Design the wall that a track tensioner pushes against. The tensioner, with its recoil spring, lies between two frame plates whose inner faces are 150 mm apart.

Heights are from the spring's axis:

- Thrust: up to 21 kN along the axis, twice the track's pull, from a round end 56 mm across.
- The tensioner's flange has two M10 threads, 30 mm to each side and 41 mm up. Its screws come from behind.
- A roof plate lies 62 mm up.
- Directly below, a track roller's top reaches to 35 mm under the axis and must turn freely.
- The tensioner must come out for repair.
- Mud, water and shock from stones.
- 240 a year.

The wall is a beam between the two frame plates. I make it 150 mm wide, so that it is welded to both, and 92 mm high: up to the roof plate, and 30 mm below the axis. There it still backs the whole 56 mm end and clears the roller by about 5 mm.

Thickness follows from the thrust. Taken as simply supported, 21 kN at mid-span gives 21,000 x 150 / 4 = 788 N m. In 20 mm plate that is 128 MPa, in S355. A 10 mm plate would see four times as much and yield.

Two 11 mm holes take the M10 screws. They are smaller than the plate is thick, so the shop drills them after the laser has cut the outline. The screws only hold the tensioner in place; the thrust goes straight into the plate.

CAD program (build123d, mm):

```python
"""Abutment. z is measured from the ground, and the spring's axis lies at z = 155; the tensioner bears on the face at x = 0."""

import math
from build123d import *

CUT = Mode.SUBTRACT
HEAVY = 20
CLEAR = {4: 4.5, 6: 6.6, 8: 9, 10: 11, 12: 13.5, 16: 17.5}  # clearance holes
FRAME_IN = 75
FRAME_HIGH = 217
ABUTMENT_LOW = 125
ABUTMENT_BOLTS = [(y, 196) for y in (-30, 30)]


class Outline(BaseSketchObject):
    """A closed outline through corners (x, y) or (x, y, radius)."""

    def __init__(self, *corners, mode=Mode.ADD):
        points, edges, ends = [Vector(c[0], c[1]) for c in corners], [], []
        for k, (corner, p) in enumerate(zip(corners, points)):
            back, on = (points[k - 1] - p).normalized(), (points[(k + 1) % len(points)] - p).normalized()
            half, r = math.radians(back.get_angle(on)) / 2, corner[2] if len(corner) > 2 else 0
            ends.append((p + back * (r / math.tan(half)), p + (back + on).normalized() * (r / math.sin(half) - r), p + on * (r / math.tan(half))) if r else (p,))
        for k, end in enumerate(ends):
            if (end[0] - ends[k - 1][-1]).length > 1e-6:
                edges.append(Edge.make_line(ends[k - 1][-1], end[0]))
            if len(end) == 3:
                edges.append(Edge.make_three_point_arc(*end))
        face = Face(Wire(edges))
        super().__init__(face if face.normal_at().Z > 0 else -face, mode=mode)


class Panel(Outline):
    """A rectangle between limits, with round corners."""

    def __init__(self, xs, ys, r=0, mode=Mode.ADD):
        super().__init__((xs[0], ys[0], r), (xs[1], ys[0], r), (xs[1], ys[1], r), (xs[0], ys[1], r), mode=mode)


class Holes(BaseSketchObject):
    """Round holes of one size."""

    def __init__(self, spots, d):
        super().__init__(Sketch([Face(Wire.make_circle(d / 2, Plane((*spot, 0)))) for spot in spots]), mode=CUT)


def about(middle, size):
    return middle - size / 2, middle + size / 2


with BuildPart() as plate:
    with BuildSketch(Plane.YZ):
        Panel(about(0, 2 * FRAME_IN), (ABUTMENT_LOW, FRAME_HIGH))
        Holes(ABUTMENT_BOLTS, CLEAR[10])
    extrude(amount=HEAVY)

result = plate.part
```
